This part screens the front of a drive tray: it touches all four sides of a 77 x 17 mm steel bay, leaves no opening over 6 mm across and passes 0.5 l/s of air. It is clamped between a crossbar and a plastic bezel (x -37.3 to 36.2, 15 mm high); from the centre of the crossbar's front face, 2 mm screws pass at x ±29, z 0 and 1.5 mm pegs at x ±26.3, z 5.3, while two 1.5 mm light pipes cross it at (-35.1, -0.3) and (-35.1, -3.5) and bend to (-33.5, ±2.3), and it is pushed on over their ends. The bezel has 3 mm hexagonal air holes at 4.1 mm pitch from x -3.5 to 25.2 and an open window from -26 to -15, grooves 0.4 mm deep in its top and bottom 6.9 to 8.5 mm forward, and 2.8 mm pin heads at x 32.5, 9.3 mm forward; a button and its spring press on the plate at x -12.9 with up to 10 N.

Screening, air and sprung contact all come from one stamping in 0.07 mm stainless 301 spring strip.

The plate repeats the bezel's 22 hexagons and adds seven behind the window. Each is 3.5 mm across its corners. The light pipes get slots instead of holes, because their bent ends must pass through; the longer slot is 4.9 mm. The plate stays solid behind the button's spring.

Eleven arched fingers above and eleven below stand 17.65 mm high when free, so the bay presses each by about 0.33 mm. The gaps between them are 3.9 mm wide. Their tips join in a band 0.6 mm wide that lies in the bezel's groove. None of these tips can catch on the bay, and the band can slide forward as the arches flatten. The bands are scalloped round the pin heads.

Three fingers close the left side, and two short ones the hinge side.

The part in CadQuery (millimetres):

```python
"""EMI shield."""

from math import atan2, copysign, cos, degrees, hypot, radians, sin
import cadquery as cq

PLAY = 0.2
RAIL_H = 15.4
SHIELD_T = 0.07
LEFT = -37.3
BEZEL_H = 15
BACK = -SHIELD_T
HEX_AF, HEX_PITCH, HEX_X, HEX_COUNT, WINDOW_HEXES = 3, 4.1, -3.5, 8, 3
DOT_X, DOT_Z = -33.5, 2.3
SCREW_X = 29
CLEAR_D = 2.3
PEG_X = 26.3
PEG_Z = 5.3
PEG_D = 1.5
BAND_W, BAND_R, BAND_SUNK, BAND_SLIDE, CROWN_R = 0.6, 0.3, 0.45, 0.6, 4  # a band slides forward as its fingers flatten
LONG_ROW, SIDE_ROW = (11, 6.72, 2.8, 0.9, 42, 0.8, 35, BAND_SUNK), (3, 4.7, 2.5, 0.6, 49, 1, 24, 0)
LAND = 0.2  # the windows between the fingers stop short of the folds
END_X, END_Z, END_BENDS, END_TIP = 36.8, (2, 5.9), [(LAND, 40, 0.8), (1.2, 95, 0.8)], 0.3
PIVOT = (32.5, -9.3)
PIN_HEAD_D = 2.8
SCALLOP_R = PIN_HEAD_D / 2 + BAND_SLIDE
PIPE_BORE = 1.7
PIPE_X = -36
PIPE_Z = (-1.6, -4.2)
JOG_FROM = -7.5
JOG_TO = 5.5


def bent_path(start, heading, bends, last, t):
    """The middle line of a bent strip; positive angles turn left.

    It is a list of (x, y, heading): the start, three points on each bend, and the end.
    """
    x, y = start
    path = [(x, y, heading)]
    for flat, angle, r in bends:
        a = radians(heading)
        x, y = x + flat * cos(a), y + flat * sin(a)
        turn = copysign(r + t / 2, angle)
        cx, cy = x - turn * sin(a), y + turn * cos(a)
        for part in (0, 0.5, 1):
            a = radians(heading + part * angle)
            x, y = cx + turn * sin(a), cy - turn * cos(a)
            path.append((x, y, heading + part * angle))
        heading += angle
    a = radians(heading)
    return path + [(x + last * cos(a), y + last * sin(a), heading)]


def strip(work, middle, t):
    """The section of a bent strip, drawn on a workplane."""
    left, right = [[(x - w * sin(radians(h)), y + w * cos(radians(h))) for x, y, h in middle] for w in (t / 2, -t / 2)]
    work = work.moveTo(*right[0])
    for side in (left, right[::-1]):
        work = work.lineTo(*side[0])
        for k in range(1, len(side) - 1, 3):
            work = work.lineTo(*side[k]).threePointArc(side[k + 1], side[k + 2])
        work = work.lineTo(*side[-1])
    return work.close()


def landed(start, heading, bends, level, angle, r, t):
    """The bends, and a last one after which the strip's middle runs flat at this level."""
    reached = bent_path(start, heading, bends, 1, t)[-1][1]
    return bends + [(1 + (reached - level - (r + t / 2) * (1 - cos(radians(angle)))) / sin(radians(abs(angle))), angle, r)]


def finger(row):
    """A finger's middle line, and the part of that line that the windows beside it span."""
    inside, fold, r, dive, sunk = row[3:]
    start = (SHIELD_T / 2, -inside - LAND)
    crown = 90 - fold + dive
    bends = landed(start, 90, [(LAND, fold, r), (2 * LAND, crown, CROWN_R)], SHIELD_T / 2 - sunk, -dive, BAND_R, SHIELD_T)
    middle = bent_path(start, 90, bends, BAND_W, SHIELD_T)
    x, y, heading = bent_path(start, 90, bends[:1], LAND, SHIELD_T)[-1]
    window = bent_path((x, y), heading, [(LAND, crown, CROWN_R)], bends[2][0] - LAND / 2, SHIELD_T)
    return middle, window


def finger_gaps(row):
    """A row's whole width, and the middles of its windows."""
    count, pitch, wide = row[:3]
    return (count - 1) * pitch + wide, [(k + 1 - count / 2) * pitch for k in range(count - 1)]


def honeycomb(first, last):
    """Middles of the hexagons from column first to last: a middle row, and one between them above and below."""
    row = HEX_PITCH * sin(radians(60))
    return [(HEX_X + k * HEX_PITCH, 0) for k in range(first, last + 1)] + [
        (HEX_X + (k + 0.5) * HEX_PITCH, z) for k in range(first, last) for z in (-row, row)]


def hexagon(work, x, z):
    """A hexagon with corners at its top and bottom."""
    r = HEX_AF / 2 / cos(radians(30))
    return work.polyline([(x + r * cos(radians(a)), z + r * sin(radians(a))) for a in range(30, 390, 60)]).close()


def pipe_jog(k):
    """How far pipe k steps from its channel to its dot, and at what angle above the level."""
    across, up = DOT_X - PIPE_X, (DOT_Z, -DOT_Z)[k] - PIPE_Z[k]
    return hypot(across, up), degrees(atan2(up, across))


def pipe_slot(work, k, start, end, wide):
    """A round-ended slot in x and z, between two distances along the jog of pipe k."""
    place = cq.Location((PIPE_X, PIPE_Z[k], 0), (0, 0, 1), pipe_jog(k)[1]) * cq.Location(((start + end) / 2, 0, 0))
    return work.pushPoints([place]).slot2D(end - start + wide, wide)


def jogged(k, y):
    """How far pipe k has stepped aside at this y, in the rear half of its jog."""
    jog = pipe_jog(k)[0]
    radius = ((JOG_TO - JOG_FROM) ** 2 + jog ** 2) / (4 * jog)
    return radius - (radius ** 2 - (JOG_TO - y) ** 2) ** 0.5


def pipe_window(work, k):
    """The shield's opening for pipe k, under 5 long."""
    return pipe_slot(work, k, jogged(k, 0), pipe_jog(k)[0], PIPE_BORE + PLAY)


BEZEL_HEXES = honeycomb(0, HEX_COUNT - 1)
SHIELD_HEXES = BEZEL_HEXES + honeycomb(-2 - WINDOW_HEXES, -3)
SCREWS, PEGS = [(-SCREW_X, 0), (SCREW_X, 0)], [(-PEG_X, PEG_Z), (PEG_X, PEG_Z)]
PLATE_X, PLATE_H = (LEFT + SIDE_ROW[3] + LAND, END_X), BEZEL_H - 2 * (LONG_ROW[3] + LAND)

shield = cq.Workplane("XY", origin=(PLATE_X[0], BACK, 0)).box(
    PLATE_X[1] - PLATE_X[0], SHIELD_T, PLATE_H, centered=(False, False, True))

# Rows of arched fingers that end in a common band
for row, out, edge in [
    (LONG_ROW, cq.Vector(0, 0, 1), BEZEL_H / 2),
    (LONG_ROW, cq.Vector(0, 0, -1), BEZEL_H / 2),
    (SIDE_ROW, cq.Vector(-1, 0, 0), -LEFT),
]:
    across = cq.Plane(out * edge + cq.Vector(0, BACK, 0), cq.Vector(0, 1, 0), cq.Vector(0, 1, 0).cross(out))
    (middle, window), (wide, gaps) = finger(row), finger_gaps(row)
    shield = shield.union(strip(cq.Workplane(across), middle, SHIELD_T).extrude(wide / 2, both=True))
    for gap in gaps:
        opening = strip(cq.Workplane(across).workplane(offset=gap), window, 2 * SHIELD_T)
        shield = shield.cut(opening.extrude((row[1] - row[2]) / 2, both=True))

shield = shield.cut(cq.Workplane("XY", origin=(*PIVOT, -RAIL_H / 2)).circle(SCALLOP_R).extrude(RAIL_H))

end_path = bent_path((SHIELD_T / 2, END_X), 90, END_BENDS, END_TIP, SHIELD_T)
for z in (END_Z[1], -END_Z[0]):
    plane = cq.Plane((0, BACK, z), (0, 1, 0), (0, 0, -1))
    shield = shield.union(strip(cq.Workplane(plane), end_path, SHIELD_T).extrude(END_Z[1] - END_Z[0]))

openings = cq.Workplane("XZ")
for x, z in SHIELD_HEXES:
    openings = hexagon(openings, x, z)
openings = openings.pushPoints(SCREWS).circle(CLEAR_D / 2).pushPoints(PEGS).circle((PEG_D + PLAY) / 2)
for k in (0, 1):
    openings = pipe_window(openings, k)
shield = shield.cut(openings.extrude(SHIELD_T))

result = shield
```
